This is the front skin of a bench instrument, with its controls. Datum: bench, disc axis, x to the rear, y left. It runs from the cover's seam at x −200.3, 185 up, down to 12 up, between end plates 377.6 apart that are welded to it, and no further forward than x −260. The user reads it from above, so the control face slopes. On that face, u right and v up from its lower edge's middle: a display bezel 88 × 39, corners 5, at (−109,62); a glued key film 210 × 104 at (72,75). Behind the film are keys at (−16,108), (13,108), (−16,64), (25,64), (10,41), (41,41), (71,87), (71,41), (116,87), (100,64), (132,64), (116,41), (160,41), and lamps at (−16,79), (25,79). A snap-in rocker switch, cut-out 19.2 × 13, sits at y 138, 23 up, safe from knocks. 200 a year.

One laser-cut blank with three bends makes the whole front at 200 a year without a tool. It is 1.2 mm DC01, which bends and welds easily; paint protects it.

The control face slopes 7° and is 151 long. The rounded top edge, radius 16, takes 14 of that, so it stays flat up to about 137 and the film, which ends at 127, lies wholly on it.

At 35 above the bench the panel steps back 12 and drops to its lower edge. The switch sits in this recess, behind the line of the face, where a knock on the front misses it.

The display's opening is 88.6 × 39.6, which gives the bezel 0.3 all round. Each key has its own 10 mm hole and each lamp 5 mm, so the film is backed by metal nearly everywhere. The long edges and the display's opening are broken by 0.3; the ends stay square for welding.

CAD program (build123d, mm):

```python
"""Front panel."""

import math
from build123d import *

SKIN_T = 1.2
BEND_R = 1.5
EDGE_BREAK = 0.3  # brushed onto the cut edges of the panels that are too large for the tumbler
CASE_W, CASE_BOTTOM_Z, CASE_TOP_Z = 380, 12, 185
SEAM_X = -200
SEAM_GAP = 0.6
INNER_Y = CASE_W / 2 - SKIN_T
FRONT_X, FRONT_STEP_Z, FRONT_RECESS, FRONT_SLOPE, FRONT_R = -246, 35, 12, 7, 16
FRONT_TOP_X = FRONT_X + (CASE_TOP_Z - FRONT_STEP_Z) * math.tan(math.radians(FRONT_SLOPE))
KEY_HOLE = 10
KEY_ROW = (41, 64, 87, 108)
KEYS = {"START": (-16, KEY_ROW[3]), "SKIP": (13, KEY_ROW[3]), "WASH": (-16, KEY_ROW[1]), "STIR": (25, KEY_ROW[1]),
        "BACK": (10, KEY_ROW[0]), "NEXT": (41, KEY_ROW[0]), "SET": (71, KEY_ROW[2]), "ESC": (71, KEY_ROW[0]),
        "UP": (116, KEY_ROW[2]), "LEFT": (100, KEY_ROW[1]), "RIGHT": (132, KEY_ROW[1]), "DOWN": (116, KEY_ROW[0]), "ENTER": (160, KEY_ROW[0])}
LAMPS = [(KEYS[k][0], 79) for k in ("WASH", "STIR")]
LAMP_HOLE = 5
DISPLAY_AT = (-109, 62)
BEZEL_W = 88
BEZEL_H = 39
BEZEL_R = 5
BEZEL_GAP = 0.3
SWITCH_Y, SWITCH_Z, SWITCH_CUT = 138, 23, (19.2, 13)
MY = (0, -1, 0)
FACE = Plane((FRONT_X, 0, FRONT_STEP_Z), x_dir=MY, z_dir=(-math.cos(math.radians(FRONT_SLOPE)), 0, math.sin(math.radians(FRONT_SLOPE))))


def bent_section(points, t, radii, plane):
    """The section of a bent sheet: one face runs through the points, the metal lies to its left, radii are the inner ones."""
    line = [Vector(*p) for p in points]
    ways = [(b - a).normalized() for a, b in zip(line, line[1:])]
    left = [Vector(-w.Y, w.X) for w in ways]
    mitres = [left[0], *((a + b) / (1 + a.dot(b)) for a, b in zip(left, left[1:])), left[-1]]
    other = [p + m * t for p, m in zip(line, mitres)]
    with BuildSketch() as section:
        Polygon(*[(p.X, p.Y) for p in line + other[::-1]], align=None)
        for k, r in enumerate(radii):
            outside, inside = (line, other) if ways[k].cross(ways[k + 1]).Z > 0 else (other, line)
            fillet(section.vertices().sort_by_distance(inside[k + 1])[0], r)
            fillet(section.vertices().sort_by_distance(outside[k + 1])[0], r + t)
    return plane * section.sketch


def cut_edges(sheet, t):
    """The edges where the two faces of a sheet meet its cut rim."""
    rim = [face for face in sheet.faces() if any(math.isclose(edge.length, t) for edge in face.edges())]
    return ShapeList(edge for face in rim for edge in face.edges() if not math.isclose(edge.length, t))


FRONT_LINE = [(SEAM_X - SEAM_GAP / 2, CASE_TOP_Z), (FRONT_TOP_X, CASE_TOP_Z), (FRONT_X, FRONT_STEP_Z), (FRONT_X + FRONT_RECESS, FRONT_STEP_Z), (FRONT_X + FRONT_RECESS, CASE_BOTTOM_Z)]
edge = EDGE_BREAK

with BuildPart() as panel:
    extrude(bent_section(FRONT_LINE, SKIN_T, [FRONT_R - SKIN_T, BEND_R, BEND_R], Plane.XZ), INNER_Y, both=True)
    if edge:  # its ends stay square, for the welds to the end plates
        chamfer(cut_edges(panel, SKIN_T).filter_by(Axis.Y), edge)
    with BuildSketch(FACE):
        with Locations(DISPLAY_AT):
            RectangleRounded(BEZEL_W + 2 * BEZEL_GAP, BEZEL_H + 2 * BEZEL_GAP, BEZEL_R + BEZEL_GAP)
    extrude(amount=-SKIN_T, mode=Mode.SUBTRACT)
    if edge:  # round the display
        chamfer(panel.edges(Select.LAST).filter_by(FACE), edge)
    with BuildSketch(FACE):
        with Locations(*KEYS.values()):
            Circle(KEY_HOLE / 2)
        with Locations(*LAMPS):
            Circle(LAMP_HOLE / 2)
    extrude(amount=-SKIN_T, mode=Mode.SUBTRACT)
    with BuildSketch(Plane.YZ.offset(FRONT_X + FRONT_RECESS)):
        with Locations((SWITCH_Y, SWITCH_Z)):
            Rectangle(*SWITCH_CUT)
    extrude(amount=SKIN_T, mode=Mode.SUBTRACT)

result = panel.part
```
